A stiff tip plate sits on the soft fingertip cap of a therapy glove, where a rod pulls at it. This part is its counterpart inside the cap, over the fingernail.

- The tip plate is nylon 6 with 30 % glass. Its flat underside has two blind sockets, 9.5 mm apart, 2.6 mm in diameter and 2.3 mm deep, with mouths 3.2 mm wide and 0.5 mm deep.
- The cap's silicone roof, 1.5 mm thick, lies between the two and has a 4.2 mm hole at each socket. It should end up squeezed to 1.25 mm.
- The rod pulls with up to 66 N, parallel to the underside and 8.4 mm above it, in line with the sockets.
- Below lies the back of a finger, with a radius of about 8 mm.
- No metal, and nothing that can come loose on the patient.
- 1,500 a year.

The joint can't loosen if the two plates become one, so I weld them by ultrasound. That asks for the tip plate's own material, PA6 with 30 % glass, and for moulded posts.

The pull tips the tip plate: 66 x 8.4 / 9.5 = 58 N on one post. Each post is 3.0 mm in diameter and melts its way into the 2.6 mm socket. It stands 1.9 mm high, so below the mouth 1.4 mm of it weld, on π x 2.8 x 1.4 = 12 mm². That gives 4.7 MPa in the weld.

Below each post a collar of 4.2 mm fills the roof's hole. It is 1.25 mm high, meets the tip plate and so ends the weld at the right squeeze.

The plate itself is a round-ended strip, 16.9 x 7.4 mm. Its underside is hollowed on a radius of 8 mm to lie on the finger: 1 mm thick in the middle and 1.7 mm at the sides. The lower edge is rounded by 0.4 mm all the way round.

The two ends need that rounding as much as the sides. If a strip 1.7 mm thick is rounded first and then hollowed, the hollow takes the rounding away over the middle 4.3 mm of each end, which leaves a square edge on the finger. So I start from 2 mm and cut the hollow first. It runs out through both sides and leaves a single lower edge, which the rounding follows round both ends too. The rounding also brings the sides down from 1.9 to 1.7 mm.

CAD program (build123d, mm):

```python
"""Nail plate. Lies inside the cap. Its posts are welded into the tip plate by ultrasound, 12 mm2 each, and the cap's roof is squeezed between the two"""

from build123d import *

NAIL_POSTS_X, NAIL_POST_D, NAIL_POST_H, NAIL_COLLAR_D = (18.5, 28), 3, 1.9, 4.2
NAIL_W, NAIL_T, NAIL_HOLLOW_R = 7.4, 1, 8
NAIL_ROOF_T, NAIL_SQUEEZE = 1.5, 0.25  # the cap's roof between nail plate and tip plate
TIP_NOSE_X = 32.5
SUBTRACT = Mode.SUBTRACT


def turned(*profile):
    """A solid of revolution about z, from its half section (r, z)."""
    with BuildPart() as part:
        with BuildSketch(Plane.XZ):
            Polygon(*profile, align=None)
        revolve(axis=Axis.Z)
    return part.part


def on_posts(*profile):
    """A solid of revolution at each of the nail plate's posts."""
    return [Pos(x, 0, 0) * turned((0, profile[0][1]), *profile, (0, profile[-1][1])) for x in NAIL_POSTS_X]


def nail_collars(z):
    return on_posts((NAIL_COLLAR_D / 2, z), (NAIL_COLLAR_D / 2, 0))


def nail_plan(width):
    with BuildSketch() as plan, Locations((sum(NAIL_POSTS_X) / 2, 0)):
        SlotCenterToCenter(NAIL_POSTS_X[1] - NAIL_POSTS_X[0], width)
    return plan.sketch


top = NAIL_SQUEEZE - NAIL_ROOF_T
with BuildPart() as part:
    extrude(Pos(0, 0, top) * nail_plan(NAIL_W), -2 * NAIL_T)  # so thick that the hollow runs out through both sides
    with BuildSketch(Plane.YZ), Locations((0, top - NAIL_T - NAIL_HOLLOW_R)):
        Circle(NAIL_HOLLOW_R)
    extrude(amount=TIP_NOSE_X, mode=SUBTRACT)
    # The hollow's whole rim is rounded, round both ends too, so that no edge digs into the finger.
    fillet(part.faces().filter_by(GeomType.CYLINDER).sort_by(SortBy.AREA)[-1].edges(), 0.4)
    add([*nail_collars(top), *on_posts((NAIL_POST_D / 2, 0), (NAIL_POST_D / 2, NAIL_POST_H))])

result = part.part
```
